On a convertible hand truck, a sprung lever holds the folding brace in place. This part carries the lever's pin behind a crossmember of the frame. All positions are from the pin's axis.

- Pin: 12 mm.
- The crossmember's flat back is 19 mm ahead, from 31 to 81 mm up, with 5 mm rivet holes at 45 and 71 mm.
- The lever is a U, 31 mm wide inside, with inside bends of 2.5 mm radius, that straddles this part. When shut, its back wall's inner face is 22 mm behind the pin, and the wall reaches 20 mm below it.
- This part stops the lever when shut and at 18° open, when its top has been pulled back.
- A coil spring 20 mm across and 20 mm long sits round the pin. One leg presses forward, 16 mm below the pin, on a face 16 mm ahead of it.
- The brace's head, a 12 mm rod across the frame, is held 38 mm above the pin and 3 mm behind it, and leaves straight up the frame.
- The truck's folded extender, a 22 mm tube across the frame, rests against this part's front, 19 mm ahead of the pin and 6 mm above it.
- At a door sill the pin is pulled upward along the frame with 700 N.
- Rain; 20,000 a year.

The pin needs support on both sides of the spring, and the crossmember offers one flat face. A U pressed from 3 mm S355 answers both, and a progressive die suits the volume. It is zinc-plated.

It is 30 mm wide, so the lever clears it by 0.5 mm a side, and 24 mm inside, which takes the spring. The web runs below the crossmember to 25.5 mm under the pin, giving the spring's leg its face.

The cheeks' rear edges are the stops. The upper part stands 21 mm behind the pin, 1 mm short of the lever's back wall, so its outer corners meet the lever's inside bends just as it shuts. The lower part is cut back at 18°, so the open lever's tail lands along it in the same way.

The 700 N acts 19 mm off the crossmember. Prising about the web's top edge, it puts at most 13,300 / 34 = 390 N of pull on the lower rivet, besides 350 N of shear. A 4.8 mm steel rivet bears several times that.

The model, in CadQuery:

```python
"""Catch mount. Riveted behind the middle crossmember."""

import math

import cadquery as cq

PLATE = 3
RIVET_HOLE = 5
RAIL_DEEP = 36
CROSS_DEEP = 30
RAIL_MID = RAIL_DEEP / 2
CROSS_BACK = RAIL_MID + CROSS_DEEP / 2
HEAD_ROD_AT = (55, 557)
CATCH_AT = (HEAD_ROD_AT[0] - 3, 519)
CATCH_OPEN = 18
CATCH_PIN_D = 12
CATCH_T = 2
CATCH_BACK = 24
CATCH_TAIL = -20
MOUNT_W, MOUNT_RIVET_Z = 30, (564, 590)


def turned(point, degrees):
    u, v = point
    c, s = math.cos(math.radians(degrees)), math.sin(math.radians(degrees))
    return u * c - v * s, u * s + v * c


MOUNT_BACK = CROSS_BACK - CATCH_AT[0]

bend, top, edge = MOUNT_BACK + 2 * PLATE, MOUNT_RIVET_Z[1] - CATCH_AT[1] + 8, CATCH_BACK - CATCH_T - 1
toe, heel = (turned((edge, z), -CATCH_OPEN) for z in (CATCH_TAIL, -12))

# Side profile: corners (y, z, radius)
corners = [
    (MOUNT_BACK, toe[1], 0),
    (*toe, 2),
    (*heel, 5),
    (edge, 14, 5),
    (edge, 24, 3),
    (bend + 8, 28, 5),
    (bend + 8, top, 3),
    (MOUNT_BACK, top, 0),
]
mount = (
    cq.Workplane("YZ")
    .polyline([corner[:2] for corner in corners])
    .close()
    .extrude(MOUNT_W / 2, both=True)
)
for y, z, radius in corners:
    if radius:
        mount = mount.edges("|X").edges(cq.selectors.NearestToPointSelector((0, y, z))).fillet(radius)

# The pressed U: bends outside, then the room between the cheeks
mount = mount.edges("|Z and <Y").fillet(2 * PLATE)
inside = (
    cq.Workplane("XY", origin=(0, MOUNT_BACK + PLATE, toe[1]))
    .box(MOUNT_W - 2 * PLATE, 2 * CATCH_BACK, top - toe[1], centered=(True, False, False))
    .edges("|Z and <Y")
    .fillet(PLATE)
)
mount = mount.cut(inside)

# Catch pin and rivet holes
pin = cq.Workplane("YZ").circle((CATCH_PIN_D + 0.3) / 2).extrude(MOUNT_W, both=True)
rivets = (
    cq.Workplane("XZ", origin=(0, MOUNT_BACK, 0))
    .pushPoints([(0, z - CATCH_AT[1]) for z in MOUNT_RIVET_Z])
    .circle(RIVET_HOLE / 2)
    .extrude(2 * PLATE, both=True)
)
mount = mount.cut(pin).cut(rivets)

result = mount
```
